A servo motor's rotor turns on this piece at up to 6,500 rpm and delivers 1.11 N m at peak; 60,000 are made a year. Positions run rearward from the machine's mounting face: the output end is 8 h6 and reaches -25 mm, a 9 x 20 x 6 bearing sits at 0.5 to 6.5 mm, a rotor core and two rings with 10 mm bores fill 7.5 to 37.8 mm, and a 6 x 17 x 6 bearing sits at 43 to 49 mm. Behind that, an encoder hub with a 6 mm bore, closed at 52.7 mm, is drawn against the rear bearing by an M2.5 screw. The output end bears 68.6 N sideways at -12.5 mm and 58.8 N along the axis.

Stepped diameters let each neighbour slide freely to the diameter that grips it, so the piece is turned from C45 bar, quenched and tempered, and ground between centres.

A collar of 11.5 mm, only 1 mm long, is the stop for the front bearing on one side and the rotor on the other. The bearing journals are 9.006 and 6.006 mm for a tight fit. The front one begins at -3.5 mm, so its bearing is pressed on over 10 mm. The rotor's seat is knurled to 10.1 mm over its crests, which grips the core without a key. The tail is eased to 5.98 mm for the hub and ends at 52.3 mm, 0.4 mm short of the hub's floor, so the screw clamps hub against bearing.

Reliefs 0.2 mm deep let the wheel finish three shoulders. The one by the front bearing is the weakest section: 17 MPa in bending and 9 MPa in shear. A 60 degree centre surrounds the M2.5 thread. The centre in the output end, 3 mm wide, runs into a 1.25 mm pilot hole, 3.2 mm deep from the end face. In a bare cone, 2.6 mm deep, the tip of the grinder's centre could bottom before its flanks bear; the pilot hole ends 0.6 mm beyond that tip.

The part in FreeCAD (millimetres):

```python
"""Shaft. The seat of the core and the balance rings is straight-knurled, and drawn plain over its crests"""

import FreeCAD as App
import Part
from FreeCAD import Vector
from math import radians, tan

SHAFT_D, SHAFT_OUT = 8, 25
CHAMFER, LEAD_IN = 0.3, 0.5
TAP_DRILL = {1.6: 1.25, 2: 1.6, 2.5: 2.05, 3: 2.5}
LAMINATION, LAMINATIONS, STACK_FRONT = 0.35, 78, 9
STACK = LAMINATION * LAMINATIONS
STACK_REAR = STACK_FRONT + STACK
CORE_BORE = 10
CORE_FIT = 0.1
BALANCE_T = 1.5
FRONT_BEARING = (9, 20, 6)
FRONT_BEARING_Z = 0.5
REAR_BEARING = (6, 17, 6)
REAR_BEARING_Z = 43
JOURNAL_FIT = 0.006
STEP_Z, COLLAR_D, NECK_D, TAIL_D, SHAFT_END = -4, 11.5, 8.2, 5.98, 52.3
RELIEF_W, RELIEF_DEPTH, CENTRE_HOLE = 0.9, 0.2, 3
CENTRE_PILOT_D, CENTRE_PILOT_L = 1.25, 3.2  # clears the tip of the grinder's centre; the length is from the end face to the drill's point
SHAFT_THREAD, SHAFT_DRILL, REAR_CENTRE = 5.6, 7.5, 4.2  # a 60 degree centre round the thread, as DIN 332 D
COLLAR_Z = FRONT_BEARING_Z + FRONT_BEARING[2]
CORE_SEAT_Z, CORE_SEAT_END = STACK_FRONT - BALANCE_T, STACK_REAR + BALANCE_T
REAR_BEARING_END = REAR_BEARING_Z + REAR_BEARING[2]


def slope(length, angle):
    return length * tan(radians(angle))


def section(points):
    """The half section (r, z) of a round piece."""
    corners = [Vector(r, 0, z) for r, z in points]
    return Part.Face(Part.makePolygon(corners + corners[:1]))


def revolved(face):
    return face.revolve(Vector(0, 0, 0), Vector(0, 0, 1), 360)


def annulus(outside, bore, z, height):
    base = Vector(0, 0, z)
    return Part.makeCylinder(outside / 2, height, base).cut(Part.makeCylinder(bore / 2, height, base))


def tapped(d, thread, drill):
    """Half section of a blind tapped hole that enters at z = 0 and runs toward -z."""
    r = TAP_DRILL[d] / 2
    return section([(0, 0), (d / 2, 0), (d / 2, -thread), (r, -thread), (r, -drill), (0, -drill - slope(r, 20))])


def shaft_front():
    """Half section from the tip to the collar."""
    r, journal = SHAFT_D / 2, (FRONT_BEARING[0] + JOURNAL_FIT) / 2
    return [(r - LEAD_IN, -SHAFT_OUT), (r, LEAD_IN - SHAFT_OUT), (r, STEP_Z), (journal, STEP_Z + LEAD_IN), (journal, COLLAR_Z), (COLLAR_D / 2, COLLAR_Z)]


def shaft_rear():
    """Half section from the encoder's end to the collar."""
    tail, journal, seat = TAIL_D / 2, (REAR_BEARING[0] + JOURNAL_FIT) / 2, (CORE_BORE + CORE_FIT) / 2
    return [(tail - CHAMFER, SHAFT_END), (tail, SHAFT_END - CHAMFER), (tail, REAR_BEARING_END), (journal, REAR_BEARING_END - CHAMFER), (journal, REAR_BEARING_Z),
            (NECK_D / 2, REAR_BEARING_Z), (NECK_D / 2, CORE_SEAT_END + 1), (seat, CORE_SEAT_END), (seat, CORE_SEAT_Z), (COLLAR_D / 2, CORE_SEAT_Z)]


RELIEFS = [(FRONT_BEARING[0], COLLAR_Z - RELIEF_W), (CORE_BORE, CORE_SEAT_Z), (REAR_BEARING[0], REAR_BEARING_Z)]

# Half section of the output end's centre, from the pilot hole's point to the end face
FRONT_CENTRE = [(0, CENTRE_PILOT_L - SHAFT_OUT), (CENTRE_PILOT_D / 2, CENTRE_PILOT_L - slope(CENTRE_PILOT_D / 2, 30) - SHAFT_OUT),
                (CENTRE_PILOT_D / 2, slope((CENTRE_HOLE - CENTRE_PILOT_D) / 2, 60) - SHAFT_OUT), (CENTRE_HOLE / 2, -SHAFT_OUT)]

shaft = revolved(section([*FRONT_CENTRE, *shaft_front(), *reversed(shaft_rear()), (0, SHAFT_END)]))
for d, z in RELIEFS:
    shaft = shaft.cut(annulus(COLLAR_D, d - 2 * RELIEF_DEPTH, z, RELIEF_W))

shaft = shaft.cut(revolved(tapped(2.5, SHAFT_THREAD, SHAFT_DRILL)).translated(Vector(0, 0, SHAFT_END)))
centre_depth = slope(REAR_CENTRE / 2, 60)
shaft = shaft.cut(Part.makeCone(0, REAR_CENTRE / 2, centre_depth, Vector(0, 0, SHAFT_END - centre_depth)))

result = shaft
Part.show(result)
```
